We need the plate that closes the top of a hammer mill's housing between the feed throat and the door frame, one at the front and one at the rear: 40 a year.

Sizes run out from the shaft's upright mid-plane and up from its axis. The end walls stand 1,540 mm apart. Their tops are level at 838 from the throat's outer face, 160 out, as far as 280 out; then they fall straight to the door frame at 436 out, 718 up. The wall's corner will be cut to your radius.

Fitters want to look in through the sloping part. A loose cover of 1,400 x 140 mm lies over it on two M10 studs, 1,280 apart. Measured up the slope from its middle, the studs stand at 70 and the cover's own middle at 18. It comes off without tools, so what lies under it must still guard to ISO 13857. Hammers sweep a radius of 559. Suction inside is 3 kPa, and the air is dusty.

Suction on about 0.49 m² is only 1.5 kN, and all four edges are held, so strength decides little. I use 10 mm S235, laser-cut and folded once by 38 degrees at an inner radius of 15 mm. One fold saves a long weld at the knee.

The cover opens without tools, so it can't count as the guard. The plate itself has to be one. Instead of a window I cut a grille: 49 slots of 10 x 70 mm at 24 mm pitch, which leaves webs of 14 mm. ISO 13857 asks for 80 mm behind a 10 mm slot, and the nearest hammer passes 290 mm away. The row is 1,162 mm long and centred on the slope, so the cover overlaps it all round. Two tapped M10 holes outside the row take the studs.

CAD program (build123d, mm):

```python
"""Roof: the front one. x runs along the shaft, the front lies toward -y, and z counts from the underside of the mill's base, 937 below the shaft's axis."""

from math import atan2, cos, degrees, radians, sin, tan
from build123d import *

BASE_Y = 670  # from the mid-plane out to the foot of the door frame's inner face
CHANNEL_H = 254
WALL_X, WALL_T = 790, 20  # outer face
INNER_X = WALL_X - WALL_T
PLATE_T, PLATE_BEND = 10, 15  # roofs, cheeks, frames and doors
LEAN = 9.5  # of the door frames
ROOF_Z, ROOF_Y, EAVE_Z = 1775, 280, 1655
ROOF_STUD_X = 640
ROOF_STUD_S = 70
ROOF_SLOT, ROOF_SLOT_PITCH, ROOF_SLOTS = (70, 10), 24, 49  # a grille under each cover; ISO 13857 asks 80 behind such slots, and the hammers are 290 away
THROAT_Y = 150


def sind(a):
    return sin(radians(a))


def cosd(a):
    return cos(radians(a))


def tand(a):
    return tan(radians(a))


def bearing_to(a, b):
    return degrees(atan2(b[1] - a[1], b[0] - a[0]))


def beside(path, t):
    """The path moved by t to its left."""
    ways = [bearing_to(a, b) for a, b in zip(path, path[1:])]
    moved = []
    for (u, v), before, after in zip(path, ways[:1] + ways, ways + ways[-1:]):
        half = ((after - before + 180) % 360 - 180) / 2
        moved.append((u - t * sind(before + half) / cosd(half), v + t * cosd(before + half) / cosd(half)))
    return moved


def folded(path, t, r):
    """The section of a sheet of thickness t that lies left of the path, with bends of inner radius r."""
    other = beside(path, t)
    left = [(bearing_to(b, c) - bearing_to(a, b)) % 360 < 180 for a, b, c in zip(path, path[1:], path[2:])]
    near = [(*p, r + t * turn) for p, turn in zip(path[1:-1], left)]
    far = [(*p, r + t * (not turn)) for p, turn in zip(other[1:-1], left)]
    return [path[0], *near, path[-1], other[-1], *reversed(far), other[0]]


class Outline(BaseSketchObject):
    """A polygon of corners (u, v) or rounded corners (u, v, radius)."""

    def __init__(self, corners, mode=Mode.ADD):
        area = sum(a[0] * b[1] - b[0] * a[1] for a, b in zip(corners, [*corners[1:], corners[0]]))
        corners = list(corners if area > 0 else reversed(corners))
        points, ends, arcs = [Vector(c[0], c[1]) for c in corners], [], []
        for i, (corner, p) in enumerate(zip(corners, points)):
            if len(corner) == 2:
                ends.append((p, p))
                continue
            a, b = (points[i - 1] - p).normalized(), (points[(i + 1) % len(points)] - p).normalized()
            half = a.get_angle(b) / 2
            ends.append((p + a * corner[2] / tand(half), p + b * corner[2] / tand(half)))
            arcs.append(Edge.make_three_point_arc(ends[-1][0], p + (a + b).normalized() * corner[2] * (1 / sind(half) - 1), ends[-1][1]))
        lines = [Edge.make_line(a[1], b[0]) for a, b in zip(ends, ends[1:] + ends[:1]) if (a[1] - b[0]).length > 1e-6]
        super().__init__(Face(Wire(lines + arcs)), 0, None, mode)


def grid(us, vs):
    return [(u, v) for u in us for v in vs]


def either(size):
    return -size, size


def on_frame(s, n=0):
    """(y, z) at s up the front door frame and n out from its inner face."""
    return -BASE_Y + s * sind(LEAN) - n * cosd(LEAN), CHANNEL_H + s * cosd(LEAN) + n * sind(LEAN)


def frame_s(z):
    return (z - CHANNEL_H) / cosd(LEAN)


def frame_y(z):
    return -on_frame(frame_s(z))[0]


ROOF_PATH = [(-THROAT_Y - PLATE_T, ROOF_Z), (-ROOF_Y, ROOF_Z), (-frame_y(EAVE_Z), EAVE_Z)]
ROOF_SLOPE = Pos(0, (ROOF_PATH[1][0] + ROOF_PATH[2][0]) / 2, (ROOF_Z + EAVE_Z) / 2) * Rot(X=bearing_to(ROOF_PATH[2], ROOF_PATH[1]))

with BuildPart() as roof:
    with BuildSketch(Plane.YZ):
        Outline(folded(ROOF_PATH, PLATE_T, PLATE_BEND))
    extrude(amount=INNER_X, both=True)
    with BuildSketch(ROOF_SLOPE):
        with GridLocations(ROOF_SLOT_PITCH, 0, ROOF_SLOTS, 1):
            SlotOverall(*ROOF_SLOT, rotation=90)
        with Locations(*grid(either(ROOF_STUD_X), [ROOF_STUD_S])):
            Circle(10 / 2)  # M10
    extrude(amount=-PLATE_T, mode=Mode.SUBTRACT)

result = roof.part
```
